A wafer pod stands on this plate in the load port and drains its charge through it. We need 30,000 a year. Sizes in mm from the wafers' axis; z = 0 is the plate's underside, 1 above the port's plate.
- Three round-ended pins, 12 across, tops at z 11, at (±115, 80), (0, -120), fix the pod. It may land 4 off.
- A clamp hooks in between y 46 and 106, within x ±30, and pulls down with 50 N. The underside must not touch the port.
- Pod body: bosses 8.4 across at their ends, z 9, with 3.5 screws, at (±107, -137), (±161, 129), (±45, 96), (0, -58). Locate it to the pins. Ten more bosses of the same size and height, without screws, rest on the plate at (±44, -140), (±56, -141), (±50, 33), (±30, 113), (±100, 104).
- Handles: screws at (±176, 31), (±176, -38), z 20; up to 56 N upward.
- Wafer racks: grounding screws at (±151, 60), (±135, -72), z 20.
- Purge ports at (±80, -139), (±76, 103) come out downward. Each has a rubber flange, 35 across, that snaps in over the plate.
- Glass tag, 3.85 x 32, at y -155.
- Washed at 60 °C.

Charge has to reach the port's pins, so the plate is moulded in dissipative PC. Every hollow opens downward or upward, and the mould needs no slides.

Three radial 90° V grooves take the pins. Each ends 12 mm outside its pin's axis, which leaves over 5 mm beside the pin for a bad landing. A round socket at (45, 96) and a slotted one at (0, -58) take two body bosses, so the body follows the grooves without being forced.

The skin is 3 mm, with raised lattice panels to z 9. Round the clamp's window a frame of ribs, 2.4 mm thick and reaching z 17, leads the pull to three screws. The ledge is estimated to bend 0.9 mm of the 1 mm available, which must be tested.

One 16 mm screw serves every well, because the seats are set at different heights. The tag clicks past two barbs on spring arms freed by slits.

The part in build123d (millimetres):

```python
"""Base plate."""

import math
from functools import cache
from build123d import *

CUT, KEEP = Mode.SUBTRACT, Mode.INTERSECT
DRAFT = 1
DATUM = -1  # the plane of the pins' feet; the docked pod stands clear of it
PINS = [(115, 80), (-115, 80), (0, -120)]
GROOVE_APEX = DATUM + 14.5
CLEAR_D = 4.5
HEAD_ROOM = 10
BOSS_D = 9
RIB_T = 2.4
BASE_SCREWS = [(s * x, y) for x, y in [(107, -137), (161, 129), (45, 96)] for s in (1, -1)] + [(0, -58)]
BASE_RESTS = [(s * x, y) for x, y in [(44, -140), (56, -141), (50, 33), (30, 113), (100, 104)] for s in (1, -1)]
BASE_PILOTS = [(45, 96), (0, -58)]  # the bosses that set the shell to the coupling grooves
INLETS, OUTLETS = [(80, -139), (-80, -139)], [(76, 103), (-76, 103)]
FEET = [(151, 60, 0.5), (135, -72, 0.15)]
GROUND_SCREWS = [(s * x, y) for s in (1, -1) for x, y, _ in FEET]
PLATE_T, DECK, POST_Z = 3, 9, 20
BASE_SEAT, HANDLE_SEAT, GROUND_SEAT = 3.3, 15.4, 18  # one length of screw serves all the wells
BASE_X, BASE_FRONT, BASE_REAR, NOTCH_X = 194, 161, -169, 116
TAG_Y, TAG_Z, TAG_D, TAG_L = -155, 5.5, 3.85, 32  # the radio tag under its hood
LOOP_X, LOOP_Y = 55, -164
CLAMP_RIB_X, CLAMP_RIB_Y, CLAMP_RIB_TOP = 39.5, 37, 17  # ribs round the window for the port's hold-down clamp
CLAMP_FRAME = [(14, 114), (CLAMP_RIB_X, 100), (CLAMP_RIB_X, 20), (5, -52.5)]
INFO_PADS = [(s * x, y) for x, y in [(30, -120), (70, -90)] for s in (1, -1)]  # left open; the fab plugs them to code the pod
LATTICE = [[(175, -67), (153, -80), (151, -114), (175, -89)], [(135, -100), (123, -110), (121, -128)],
           [(139, -110), (125, -136), (139, -128)], [(165, -33), (154, -40), (154, -59), (165, -50)],
           [(176, 13), (165, -9), (176, -5)], [(168, 19), (152, 8), (160, -1)], [(176, 74), (165, 62), (176, 48)],
           [(146, 46), (123, 16), (123, -6), (146, 14)], [(143, 2), (123, -16), (123, -58), (143, -40)]]
HANDLE_X = 176
HANDLE_YS = (31, -38)
HANDLE_SCREWS = [(s * HANDLE_X, y) for y in HANDLE_YS for s in (1, -1)]
PLAY = 0.2


def outline(points, plane=Plane.XY):
    """A sketch through the points; a third number rounds that corner."""
    clockwise = sum(a[0] * b[1] - a[1] * b[0] for a, b in zip(points, points[1:] + points[:1])) < 0
    with BuildSketch(plane) as sketch:
        Polygon(*[p[:2] for p in (points[::-1] if clockwise else points)], align=None)
        for p in points:
            if len(p) == 3:
                fillet(sketch.vertices().sort_by_distance((*p[:2], 0))[0], p[2])
    return sketch.sketch


def both_sides(half):
    """Closes the +X half of an outline by its mirror image."""
    return half + [(-p[0], *p[1:]) for p in reversed(half)]


def turned(profile):
    """A solid of revolution about Z from (radius, z) points."""
    with BuildPart() as part:
        revolve(outline(profile, Plane.XZ), Axis.Z)
    return part.part


def peg(d, root, end, draft=DRAFT):
    """A round boss or cored hole, d across at its root."""
    return turned([(0, root), (d / 2, root), (d / 2 - abs(end - root) * math.tan(math.radians(draft)), end), (0, end)])


def drafted(plan, root, end, draft=DRAFT, blend=0):
    """A sketch drawn up or down from z = root, narrowing toward z = end, where blend rounds its edge."""
    with BuildPart() as part:
        extrude(plan, abs(end - root), taper=draft)
        if blend:
            fillet(part.edges().group_by(Axis.Z)[-1], blend)
    return Pos(Z=root) * (part.part if end > root else part.part.mirror(Plane.XY))


def pad(x, y, w, h, root, end, draft=DRAFT):
    """A drafted block or pocket about (x, y), w by h at its root."""
    return Pos(x, y) * drafted(outline(both_sides([(w / 2, -h / 2), (w / 2, h / 2)])), root, end, draft)


def slot(d, slack, way, root, end, draft=DRAFT):
    """A peg that is drawn out by slack along the way (x, y)."""
    with BuildSketch() as plan:
        if slack:
            SlotCenterToCenter(slack, d, rotation=math.degrees(math.atan2(way[1], way[0])))
        else:
            Circle(d / 2)
    return drafted(plan.sketch, root, end, draft)


def base_plan(inset):
    """The base plate's outline, so far inside its edge."""
    x, front, rear = BASE_X - inset, BASE_FRONT - inset, BASE_REAR + inset
    return outline(both_sides([(x, front, 8 - inset / 2), (x, -91 + inset / 3), (158 - inset, -140 + inset / 2, 120),
                               (NOTCH_X + 1 - inset / 3, rear)]))


def deck(inset, top):
    """The raised lattice panel on the +X side."""
    edge = [(183 - inset, 91 - inset), (162 + inset / 2, 91 - inset), (114 + inset, 20), (114 + inset, -155 + 2 * inset),
            (153 - inset, -129 + inset / 2, 90), (183 - inset, -87 + inset / 3)]
    return drafted(outline(edge), 0, top, 3, blend=1)


def groove(pin, grow):
    """A radial 90 degree V for a coupling pin (SEMI E57), or grown by a wall, its roof."""
    r, apex = math.hypot(*pin), GROOVE_APEX + grow * math.sqrt(2)
    start, end = 0.8 * r - 10 - grow, r + 12 + grow
    with BuildPart() as part:
        extrude(outline([(-apex, 0), (apex, 0), (0, apex, 1 + grow)], Plane.YZ), 200)
        add(pad((start + end) / 2, 0, end - start, 50, 0, 20, 3), mode=KEEP)
    return Rot(Z=math.degrees(math.atan2(pin[1], pin[0]))) * part.part


def clamp_ribs():
    """A frame of ribs carries the hold-down clamp's pull to three screws; the cross rib leaves a ledge for its hook."""
    with BuildSketch() as plan:
        add(outline(both_sides(CLAMP_FRAME)))
        offset(amount=-RIB_T, mode=CUT)
        with Locations((0, CLAMP_RIB_Y)):
            Rectangle(2 * CLAMP_RIB_X, RIB_T)
    return drafted(plan.sketch, 0, CLAMP_RIB_TOP)


@cache
def base_hollows():
    """What is cored out of the base plate from below."""
    under = deck(PLATE_T, DECK - PLATE_T)
    hollows = [under, under.mirror(Plane.YZ), *[groove(pin, 0) for pin in PINS]]
    hollows += [Pos(p) * peg(HEAD_ROOM, 0, BASE_SEAT, 3) for p in BASE_SCREWS]
    hollows += [Pos(p) * peg(4, 0, DECK - PLATE_T, 3) for p in BASE_RESTS]
    hollows += [Pos(p) * peg(HEAD_ROOM, 0, HANDLE_SEAT) for p in HANDLE_SCREWS]
    hollows += [Pos(p) * peg(HEAD_ROOM, 0, GROUND_SEAT) for p in GROUND_SCREWS]
    hollows += [pad(s * LOOP_X, LOOP_Y, 16, 6, 0, 6.5, 3) for s in (1, -1)]
    return hollows + [pad(0, TAG_Y, 20, TAG_D + 0.9, 0, TAG_Z + TAG_D / 2 + PLAY, 3)]


@cache
def make_base_plate():
    with BuildPart() as part:
        # Rim along the conveyor rails; the rear ledge and the door's sill have none
        extrude(base_plan(0), DECK, taper=DRAFT)
        add(drafted(base_plan(2.5), DECK, PLATE_T, blend=1), mode=CUT)
        add([pad(0, BASE_REAR, 2 * NOTCH_X, 20, DECK, PLATE_T), pad(0, BASE_FRONT, 356, 20, DECK, PLATE_T)], mode=CUT)
        panel = deck(0, DECK)
        add([panel, panel.mirror(Plane.YZ)])
        with Locations((NOTCH_X, BASE_REAR), (-NOTCH_X, BASE_REAR)):
            add(drafted(outline(both_sides([(7.5, 0.5), (7.5, 16, 6.5)])), 0, DECK + 1))
            add(drafted(outline(both_sides([(5.2, -2), (5.2, 13.5, 4.5)])), DECK + 1, 0), mode=CUT)
        add([groove(pin, PLATE_T) for pin in PINS])
        add(clamp_ribs())
        # Stands under the shell's bosses, posts for handles and grounding screws
        with Locations(*BASE_SCREWS):
            add([peg(HEAD_ROOM + 5.5, 0, BASE_SEAT + 2.2, 3), peg(BOSS_D + 2, 0, DECK, 3)])
        with Locations(*BASE_RESTS):
            add(peg(BOSS_D + 1, 0, DECK, 3))
        # A round socket and a slotted one take two of the bosses
        for place, slack in zip(BASE_PILOTS, (0, 1)):
            way, mouth = tuple(Vector(BASE_PILOTS[0]) - Vector(BASE_PILOTS[1])), DECK + 3
            with Locations(place):
                add(peg(BOSS_D + 4, 0, mouth))
                add([slot(BOSS_D - 0.3, slack, way, mouth, DECK), slot(BOSS_D + 0.9, slack, way, mouth, mouth - 1, 40)], mode=CUT)
        with Locations(*INLETS, *OUTLETS):
            add(turned([(18, PLATE_T), (20.5, PLATE_T), (20.2, PLATE_T + 1.5), (18.3, PLATE_T + 1.5)]))
        with Locations(*HANDLE_SCREWS, *GROUND_SCREWS):
            add(peg(15.5, 0, POST_Z))
        # Rear ledge: two loops for a card holder, and the hood of the radio tag
        add([pad(s * LOOP_X, LOOP_Y, 21, 3.5, 0, DECK, 3) for s in (1, -1)])
        add(pad(0, TAG_Y, TAG_L + 5, 8, 0, DECK - 1))
        extrude(outline([(TAG_Y - 3.7, 6), (TAG_Y + 3.7, 6), (TAG_Y + 3.5, 10.5, 2.4), (TAG_Y - 3.5, 10.5, 2.4)], Plane.YZ), 9, both=True)
        add(base_hollows(), mode=CUT)
        # The tag clicks in from below, past two barbs; a slit round each leaves it on a spring arm
        window = [(2.2, 0), (1.2, 3), (1.2, 3.8), (2.2, 4.8), (2.3, 11), (-2.3, 11), (-2.1, 0)]
        slits = [[(9, 0), (10.5, 0), (10.5, 3.8), (32, 3.8), (32, 5.6), (9, 5.6)], [(15, 0.7), (32, 0.7), (32, 2.3), (15, 2.3)]]
        for s in (1, -1):
            extrude(outline([(TAG_Y + y, z) for y, z in window], Plane.YZ.offset(s * 9)), s * (TAG_L / 2 - 8.7), mode=CUT)
            add([drafted(outline([(s * x, TAG_Y + y) for x, y in slit]), DECK, 0, 0.6) for slit in slits], mode=CUT)
        with BuildSketch(mode=Mode.PRIVATE) as openings:
            add([outline([(s * x, y, 1) for x, y in opening]) for opening in LATTICE for s in (1, -1)])
            add(outline(both_sides([(30, 46, 2), (30, 99, 2), (8, 106, 2)])))  # for the port's hold-down clamp
            RectangleRounded(9, 26, 2)
            add([outline([(s * 68, -32, 2), (s * 90, -32, 2), (s * 79, -60, 2)]) for s in (1, -1)])
            with Locations((187, 7), (-187, 7)):
                Circle(2.5)
            with Locations(*INLETS, *OUTLETS):
                Circle(17)  # the grommet's flange snaps through, so that a port comes out from below
            with Locations(*INFO_PADS):
                Circle(7.5)
        add(drafted(openings.sketch, DECK, 0, 3), mode=CUT)
        with Locations(*BASE_SCREWS, *HANDLE_SCREWS, *GROUND_SCREWS):
            add(peg(CLEAR_D, 0, POST_Z, 0), mode=CUT)
    return part.part


result = make_base_plate()
```
